In a 100 kHz transformer, three secondary windings sit one above the other round a primary of 38 mm outside diameter and 44 mm height, and this part carries them while they are wound and then cast in epoxy under vacuum. Each winding is 12 mm long along the axis and 6 mm thick, with a sleeved start lead that must get out from the innermost layer; the casting is 66 mm across and 55 mm high, with the primary centred in its height and ferrite, taken as earthed, at both ends. From the bottom winding to the top one the voltage to earth rises to 2.8, 5.6 and 8.4 kV, and at least 4 mm of solid insulation must separate primary and secondaries. Yearly need: 800.

Insulation decides the shape, and no air may stay trapped in it. I turn the bobbin from glass-epoxy tube (G10), which bonds to the casting resin and needs no mould, a tool that 800 a year would hardly repay.

The bore is 42 mm and the groove floor 46 mm. That puts 2 mm of resin and 2 mm of laminate over the primary, the 4 mm asked for: 8.4 / 4 = 2.1 kV/mm.

Three 12 mm grooves with 4 mm flanges between them add up to 44 mm, so the secondaries cover exactly the primary's height. Neighbouring windings can differ by 5.6 kV, or 1.4 kV/mm across a flange. The 60 mm rim stands 1 mm above the windings and leaves 3 mm for resin outside.

The bobbin is 52.5 mm high, so 2.5 mm of resin covers the top end, where the voltage is highest.

One milled slot, 3 mm wide, crosses all the flanges and lets the start leads out. It is 6.5 mm deep and stops 0.5 mm above the groove floor, so the tube wall stays whole. But the slot weakens the flanges between windings: even midway in the 4 mm, a start lead passes less than 2 mm from the winding below, which makes over 2.8 kV/mm instead of 1.4. Nothing holds the lead midway, so its sleeve must withstand the whole 5.6 kV by itself.

CAD program (OpenSCAD, mm):

```openscad
// Bobbin.

$fn = 96;

function row(count, pitch) = [for (i = [0 : count - 1]) (i - (count - 1) / 2) * pitch];

CORE_H = 39;
CORE_BACK = 11;
COIL_H = 2 * (CORE_H - CORE_BACK) - 1;  // the halves close whatever the firing's scatter
BOBBIN_BORE = 42;
BOBBIN_ROOT = 46;
BOBBIN_D = 60;
SECTION_H = 12;
SECTION_PITCH = 16;
BOBBIN_H = COIL_H - 2.5;  // resin covers the end that is at the highest voltage
SECTIONS = [for (z = row(3, SECTION_PITCH)) (COIL_H - SECTION_H) / 2 + z];
LEAD_SLOT_W = 3;
LEAD_SLOT_DEPTH = 6.5;  // each section's sleeved start leaves through the flange under it
eps = 0.01;

module winding_section() {
    rotate_extrude()
        translate([BOBBIN_ROOT / 2, 0])
            square([BOBBIN_D, SECTION_H]);
}

module lead_slot() {
    translate([-BOBBIN_D / 2 - LEAD_SLOT_DEPTH, -LEAD_SLOT_W / 2, -eps])
        cube([2 * LEAD_SLOT_DEPTH, LEAD_SLOT_W, BOBBIN_H + 2 * eps]);
}

difference() {
    cylinder(d = BOBBIN_D, h = BOBBIN_H);
    translate([0, 0, -eps])
        cylinder(d = BOBBIN_BORE, h = BOBBIN_H + 2 * eps);
    for (z = SECTIONS)
        translate([0, 0, z])
            winding_section();
    lead_slot();
}
```
